The user of a hand-held pipette picks one of five doses with a thumb wheel, 36° apart, and each click must move a lifter by 1 mm. The wheel turns on a 3 mm steel shaft in a space 8.2 mm long between a housing rib and the side wall, and has to stand out past the handle's front and back, 9 mm from the axis; from the rib's side, the lifter's 1.5 mm pin reaches 1.9 mm into that space, 2 mm in front of the axis and 4 mm below it at the largest dose, 8 mm at the smallest, and a 3 mm ball presses with about 2.5 N, 8 mm above the axis. Level faces in the rib, at the axis's height and up to 5.5 mm to front and back, can stop the turning, a window in the side wall 6.5 to 11 mm above the axis shows the setting, and 3,000 wheels are made a year, wiped with 70 % ethanol.

Pin, ball and shaft all rub on this wheel, so it is moulded in acetal, which slides well and stands ethanol. At 22.6 mm across it stands 2.3 mm out of the handle at front and back, and 60 small notches give the thumb grip.

The inner face does the work. A spiral groove, 1.6 mm wide and 2 mm deep, moves the pin 1 mm for each 36°. Five dimples with 45° walls take the ball in the part of the face that the groove leaves free. Leaving one takes about 2.5 × 8 = 20 N·mm before friction, or under 2 N at the rim. A lug on the same face meets the housing 3° beyond the first and last settings, so the ball can always settle.

The outer face is hollowed to leave 1.2 mm under the groove. Its rim stays 3 mm wide to carry a tick for each setting, which comes up behind the window; the dose figures are still to be added. The mould parts at a 1 mm step in the radius, with no undercut on either side.

The model, in CadQuery:

```python
"""Selector wheel, set to the largest dose.

The origin is on the axis, 0.2 mm inside the rib's face; x points to the side wall, y to the back, z up.
"""

import cadquery as cq
from math import cos, radians, sin, tan

TOOTH = 1
SETTINGS = 5
WALL = 1.8
DRAFT = 0.5
SEAT_D = 3.1
RIGHT = 10.2
WHEEL_R = 11.3
HUB_STEP_R = 10.3
WHEEL_X = (0.4, 2.6, 7.9)
WHEEL_RIBS = 60
CLICK = 36
GROOVE_DROP = 4
BALL_TRACK = 8
DIMPLE = 1.15
DIAL, OVERTURN, LUG_R = CLICK * (SETTINGS - 1), 3, (2.2, 5.2)
LIFTER_Y = -2
LIFTER_T = 1.6

face, step, rim = WHEEL_X
hub_end = RIGHT - WALL - 0.1
slope, core_slope = tan(radians(DRAFT)), tan(radians(2))

# Half section of the wheel: x along the axle, y the radius
part = (
    cq.Workplane("XY")
    .polyline(
        [
            (face, SEAT_D / 2),
            (face, HUB_STEP_R),
            (step, HUB_STEP_R),
            (step, WHEEL_R),
            (rim, WHEEL_R - (rim - step) * slope),
            (rim, 8.3),
            (step + 1, 8.3 - (rim - step - 1) * core_slope),
            (step + 1, 3.2 - core_slope),
            (hub_end, 3.2 - (hub_end - step) * core_slope),
            (hub_end, SEAT_D / 2),
        ]
    )
    .close()
    .revolve(360, (0, 0, 0), (1, 0, 0))
)

# Grip notches, widening towards the rim
notch = 0.5 + 2 * (rim - step) * slope
notches = (
    cq.Workplane("YZ", origin=(rim, 0, 0))
    .polarArray(WHEEL_R, 0, 360, WHEEL_RIBS)
    .polygon(4, notch * 2**0.5)
    .extrude(step - rim, taper=DRAFT)
)
part = part.cut(notches)

# Cored face with a tick for each setting, spiral groove, detent dimples and stop lug
ticks = (
    cq.Workplane("YZ", origin=(rim, 0, 0))
    .polarArray(9.6, 90, -CLICK, SETTINGS, fill=False)
    .rect(1.8, 0.6)
    .extrude(-0.3, taper=DRAFT)
)
part = part.cut(ticks)

track = []
for k in range(19):
    turn = (DIAL + 2 * OVERTURN + 2) * k / 18 - OVERTURN - 1
    u, v = LIFTER_Y, -GROOVE_DROP - TOOTH * turn / CLICK
    c, s = cos(radians(turn)), sin(radians(turn))
    track.append(cq.Vector(u * c + v * s, v * c - u * s))
spiral, half = cq.Edge.makeSpline(track), LIFTER_T / 2
inner, outer = [], []
for k in range(17):
    point, along = spiral.positionAt(k / 16), spiral.tangentAt(k / 16)
    side = cq.Vector(along.y, -along.x) * half
    inner.append(point + side)
    outer.append(point - side)
start_cap = spiral.positionAt(0) - spiral.tangentAt(0) * (half - 0.07)
end_cap = spiral.positionAt(1) + spiral.tangentAt(1) * (half - 0.07)
groove = (
    cq.Workplane("YZ", origin=(face, 0, 0))
    .spline(inner)
    .threePointArc(end_cap, outer[-1])
    .spline(outer[::-1])
    .threePointArc(start_cap, inner[0])
    .close()
    .extrude(2)
)
part = part.cut(groove)

dimple = cq.Solid.makeCone(DIMPLE, 0.35, DIMPLE - 0.35)
dimples = (
    cq.Workplane("YZ", origin=(face, 0, 0))
    .polarArray(BALL_TRACK, 90, -CLICK, SETTINGS, fill=False)
    .eachpoint(lambda loc: dimple.moved(loc), useLocalCoordinates=True)
)
part = part.cut(dimples)

first, last = (
    [(r * cos(radians(a)), r * sin(radians(a))) for r in LUG_R]
    for a in (OVERTURN, 180 - DIAL - OVERTURN)
)
lug = (
    cq.Workplane("YZ", origin=(face, 0, 0))
    .polyline([*first, *last[::-1]])
    .close()
    .extrude(-1.7, taper=DRAFT)
)
part = part.union(lug)

result = part
```
